Under a survey drone's belly, two landing legs splay outward. The belly is only 2 mm laminate, so a separate member has to carry the legs' bending moment from one side to the other.

Measured from the aircraft's centre line:
- It lies flat against the belly, whose edges are at ±66 mm. The leg brackets bolt on below and hook round those edges.
- M4 screws at ±43 mm lead up into the frame tubes, M3 screws at ±61 mm into the stack above. Each is a pair, 20 mm apart fore and aft.
- In a hard landing each skid pushes up with 108 N at ±82 mm; the frame tubes push down at ±43 mm.
- The battery's top is 6.5 mm below the belly, and its tray begins 17 mm behind the screws' middle line.

Fifty a year, for use in salt air.

The moment between the frame tubes is 108 N × 39 mm = 4.2 N·m, and only 6.5 mm of height is free. A flat 5 mm plate of 6061-T6 fits and leaves 1.5 mm above the battery.

It is 132 mm long, flush with the belly's edges, and 29 mm wide, which clears the battery tray by 2.5 mm. At the M4 holes 20 mm of width remains, a section modulus of 83 mm³. The stress is 51 MPa, against a yield of 276.

The middle needs no more than that section, so a 66 × 9 mm slot takes out 8 g and also leaves 20 mm.

The outline and slot are laser-cut, the eight holes are drilled in a jig, and the plate is anodised. It needs no bends.

The model, in CadQuery:

```python
"""Leg bridge. Joins both leg brackets under the belly, so that the plate takes none of their moment."""

import cadquery as cq

M3_CLEAR = 3.4
M4_CLEAR = 4.5
TAIL_Y = 220
REAR_OUTLINE = [(64, 119, 3), (64, 135, 2), (76, 137, 5), (96, 182, 25), (91, 212, 10), (60, TAIL_Y, 20)]
BELLY_OUTLINE = [(34, -30, 5), (66, -5, 3), (66, 103, 60), *REAR_OUTLINE[3:]]
SPINE_X = 43
BRACKET_W = 29
LEG_SCREW_X, LEG_SCREW_PITCH = 61, 20
BELLY_EDGE = BELLY_OUTLINE[1][0]
BRIDGE_T = 5
BRIDGE_WINDOW = (66, 9)
SIDES = (1, -1)


def both(points):
    """Points of the right half with their mirror images."""
    return [(side * x, *rest) for side in SIDES for x, *rest in points]


def leg_screw_holes(x):
    """Places and sizes of a leg's four screw holes, in a piece whose origin lies at x."""
    for at, d in ((LEG_SCREW_X, M3_CLEAR), (SPINE_X, M4_CLEAR)):
        yield [(at - x, j * LEG_SCREW_PITCH / 2) for j in SIDES], d


bridge = (
    cq.Workplane("XY")
    .box(2 * BELLY_EDGE, BRACKET_W, BRIDGE_T, centered=(True, True, False))
    .edges("|Z")
    .fillet(2)
    .faces(">Z")
    .workplane(origin=(0, 0, BRIDGE_T))
    .slot2D(*BRIDGE_WINDOW)
    .cutThruAll()
)
for places, d in leg_screw_holes(0):
    bridge = bridge.faces(">Z").workplane(origin=(0, 0, BRIDGE_T)).pushPoints(both(places)).hole(d)

result = bridge
```
